- Inside a steel pedestal, this holds a thermostatic mixing valve upright so that its hoses don't carry it.
- Measured from the axis of the valve's downward leg: the pedestal's side wall, 1.5 mm 304, is 95.5 mm to the right. The wall is straight only from 20 mm behind the axis; in front of that it curves.
- A bought P-clip grips the leg. The clip is 15 mm wide, its flat back lies 13.8 mm behind the axis, and its screw hole is 22 mm to the right.
- Valve, hoses and water weigh about 1 kg.
- Damp air, occasional leaks.
- The clip must come off with one nut, reached from the front.
- One per fixture, 600 a year.

The pedestal's side is the wall at hand, so this is an arm from there: a 3 mm 304 strip, laser cut, bent once and welded on. The strip is 20 mm high, to back the 15 mm clip.

The arm is 95.5 mm long and reaches from the wall to the leg's axis. Upright, it is hardly loaded: 10 N × 88.5 mm on a section modulus of 3 × 20² / 6 = 200 mm³ is 4.4 MPa. The thickness is there for sideways stiffness when hoses are undone, and for a weld stud that takes the clip's nut, so the arm needs no hole.

The foot turns 40 mm toward the back. The bend has a 4 mm inside radius, 7 mm outside, so the flat of the foot begins 20.8 mm behind the leg's axis. That is just where the wall has become straight, and the foot lies flush for welding.

The part in FreeCAD (millimetres):

```python
"""Mixer bracket.

The origin is the bend's outer corner before rounding, at mid-height of the strip: on the wall's
inner face, 95.5 to the right of the leg's axis and 13.8 behind it. X points right, Y to the back, Z up.
"""

import FreeCAD as App
import Part
from FreeCAD import Vector

STAY_T, STAY_H, STAY_L, STAY_FOOT = 3, 20, 95.5, 40  # thickness and height of the strip, lengths of arm and foot


def edges_at(shape, point):
    """The edges whose middle is at the point."""
    return [e for e in shape.Edges if e.CenterOfMass.distanceToPoint(point) < 1e-4]


profile = Part.makePolygon([
    Vector(x, y, -STAY_H / 2)
    for x, y in [
        (-STAY_L, 0),
        (0, 0),
        (0, STAY_FOOT),
        (-STAY_T, STAY_FOOT),
        (-STAY_T, STAY_T),
        (-STAY_L, STAY_T),
        (-STAY_L, 0),
    ]
])
bracket = Part.Face(profile).extrude(Vector(0, 0, STAY_H))
bracket = bracket.makeFillet(2 * STAY_T + 1, edges_at(bracket, Vector(0, 0, 0)))
bracket = bracket.makeFillet(STAY_T + 1, edges_at(bracket, Vector(-STAY_T, STAY_T, 0)))

result = bracket
Part.show(result)
```
